Please design the lid for the head of a trolling motor, seen by the angler all day and standing in the rain.

Datum: x forward from the shaft's axis, z up from the foot of the lower shell.

- The lower shell's outline is 296 x 116 mm, x = -118 to 178, widest at x = -30. Its rim climbs forward: z = 56.5 up to x = -90, 71 at 0, 91 at 60, 105 at 120.
- Four 4.2 mm tapping screws come up through the shell and reach 13 mm past the joint. They stand at x = -62, y = ±33 (joint at z = 78) and x = 116, y = ±24 (joint at z = 112).
- Inside, the shaft's sleeve ends at z = 74.5, and two 4.4 mm leads bend over it up to z = 95.
- The top needs a place for a badge.

Knocks from rods and hands; 30,000 a year.

Rain decides the layout: the top has no holes, and everything is fastened from below. Four 8 mm bosses hang from the roof to the joint. Their 3.5 mm pilots are deeper than the 13 mm the screws reach, so no screw bottoms out.

The roof follows the climbing rim and rises from about 86 mm at the rear to 136 mm near the front. Over the shaft it is 122 mm high, which leaves more than 20 mm above the bent leads. The shoulders slope inward all round, so water runs off and the part leaves its mould without slides.

I mould it in ASA, which keeps its colour and toughness in the sun, with a 3 mm wall. The badge has a recess 1 mm deep in the top, so its edge lies below the surface where hands and lines pass.

The model, in FreeCAD:

```python
"""Head cover."""

import FreeCAD as App
import Part
from FreeCAD import Vector
from math import radians, tan

HEAD_WALL = 3
HEAD_PLAN = [(-118, 0), (-112, 24), (-95, 43), (-68, 54), (-30, 58), (20, 56), (70, 50), (120, 43), (152, 35), (171, 20), (178, 0)]
HEAD_STATIONS = range(-150, 211, 30)
HEAD_TOP = (65, 79.5, 92, 104, 114, 122, 128, 132.5, 135.3, 136, 135, 133, 130)
HEAD_SHOULDER = (65, 72, 80, 90, 100, 108, 114, 118.5, 121.5, 122.5, 122, 121, 119)
HEAD_SEAM = (56.5, 56.5, 56.5, 58, 63, 71, 80.5, 91, 100, 105, 106.5, 106.5, 106.5)
HEAD_BADGE = [(-68, -25), (-10, -22), (22, 0), (-10, 22), (-68, 25)]
HEAD_BADGE_RADII = (3, 60, 14, 60, 3)
HEAD_SCREWS = [(-62, -33, 78), (-62, 33, 78), (116, -24, 112), (116, 24, 112)]  # x, y, and the height of the joint


def rod(d, z0, z1, at=(0, 0), draft=0):
    """A round of diameter d at z0 that narrows toward z1."""
    long = z1 - z0
    return Part.makeCone(d / 2, d / 2 - long * tan(radians(draft)), long, Vector(*at, z0))


def skin(rings):
    """A solid ruled from ring to ring; a ring is a list of edges, and the first and last are flat."""
    sides = [Part.makeRuledSurface(a, b) for low, high in zip(rings, rings[1:]) for a, b in zip(low, high)]
    ends = [Part.Face(Part.Wire(ring)) for ring in (rings[0], rings[-1])]
    return Part.Solid(Part.Shell([ends[0], *sides, ends[1]]))


def head_line(heights, x):
    """The height at x of one of the head's lines: a smooth curve through its stations."""
    k, t = divmod((x - HEAD_STATIONS.start) / HEAD_STATIONS.step, 1)
    a, b, c, d = heights[int(k) - 1:int(k) + 3]
    return b + t * (c - a + t * (2 * a - 5 * b + 4 * c - d + t * (3 * (b - c) + d - a))) / 2


def even_spline(points, start, end):
    """A cubic spline with its points one unit of parameter apart and the given derivatives at its ends."""
    last = len(points) - 1
    poles = list(points)
    for _ in range(40):  # the error shrinks at least threefold each time
        poles[0] = (points[0] * 3 + start - poles[1]) * 0.5
        for k in range(1, last):
            poles[k] = (points[k] * 6 - poles[k - 1] - poles[k + 1]) * 0.25
        poles[last] = (points[last] * 3 - end - poles[last - 1]) * 0.5
    poles = [points[0], points[0] + start * (1 / 3), *poles[1:last], points[last] - end * (1 / 3), points[last]]
    curve = Part.BSplineCurve()
    curve.buildFromPolesMultsKnots(poles, [4] + [1] * (last - 1) + [4], [float(k) for k in range(last + 1)], False, 3)
    return curve.toShape()


def head_ring(inset, heights=None, lift=0):
    curve = Part.BSplineCurve()
    curve.interpolate([Vector(x, y, 0) for x, y in HEAD_PLAN] + [Vector(x, -y, 0) for x, y in HEAD_PLAN[-2:0:-1]], PeriodicFlag=True)
    plan = curve.toShape()
    stops = [plan.getParameterByLength(plan.Length * k / 48) for k in range(48)]
    points = [plan.valueAt(u) + plan.tangentAt(u).cross(Vector(0, 0, 1)) * inset for u in stops]
    points = [p + Vector(0, 0, lift + (head_line(heights, p.x) if heights else 0)) for p in points]
    ways = [(points[(k + 1) % 48] - points[k - 1]) * 0.5 for k in range(48)] * 2
    return [
        even_spline((points * 2)[a:b + 1], ways[a], ways[b])
        for a, b in ((4, 21), (21, 27), (27, 44), (44, 52))
    ]


def above(heights, lift=0):
    """All that lies over one of the head's lines."""
    points = [Vector(x, 100, z + lift) for x, z in zip(HEAD_STATIONS, heights)]
    line = Part.BSplineCurve()
    line.interpolate(points)
    rest = Part.makePolygon([points[-1], Vector(HEAD_STATIONS[-1], 100, 200), Vector(HEAD_STATIONS[0], 100, 200), points[0]])
    return Part.Face(Part.Wire([line.toShape(), *rest.Edges])).extrude(Vector(0, -200, 0))


def head_cover_body(wall=0):
    rings = [head_ring(wall - 0.2, None, 40), head_ring(wall - 0.2, HEAD_SEAM, -3), head_ring(wall + 2.2, HEAD_SHOULDER, -0.4 * wall),
             head_ring(wall * 0.6 + 17, HEAD_TOP, 3 - wall), head_ring(wall + 18, None, 150)]
    return skin(rings).cut(above(HEAD_TOP, -wall * 1.1))


def badge_outline(z, grow=0):
    """The badge's rounded outline at height z, moved outward by grow."""
    corners = [Vector(x, y, z) for x, y in HEAD_BADGE]
    arcs = []
    for k, (p, r) in enumerate(zip(corners, HEAD_BADGE_RADII)):
        u = (corners[k - 1] - p).normalize()
        v = (corners[(k + 1) % len(corners)] - p).normalize()
        w = (u + v).normalize()
        c, s = u.dot(w), u.cross(w).Length
        center = p + w * (r / s)
        arcs.append([center + way * (r + grow) for way in ((u * c - w) * (1 / s), w * -1, (v * c - w) * (1 / s))])
    edges = []
    for k, arc in enumerate(arcs):
        edges.append(Part.Arc(*arc).toShape())
        edges.append(Part.LineSegment(arc[2], arcs[(k + 1) % len(arcs)][0]).toShape())
    return Part.Wire(edges)


cavity = head_cover_body(HEAD_WALL)
for x, y, z in HEAD_SCREWS:
    cavity = cavity.cut(rod(8, z, 140, (x, y), -0.7))

badge = Part.makeLoft([badge_outline(90), badge_outline(90 + 45, 45 * tan(radians(3)))], True, True)
badge = badge.common(above(HEAD_TOP, -1))

cover = head_cover_body().common(above(HEAD_SEAM)).cut(cavity).cut(badge)
for x, y, z in HEAD_SCREWS:
    cover = cover.cut(rod(3.5, z, head_line(HEAD_TOP, x) - 4, (x, y), 0.5))

result = cover
Part.show(result)
```
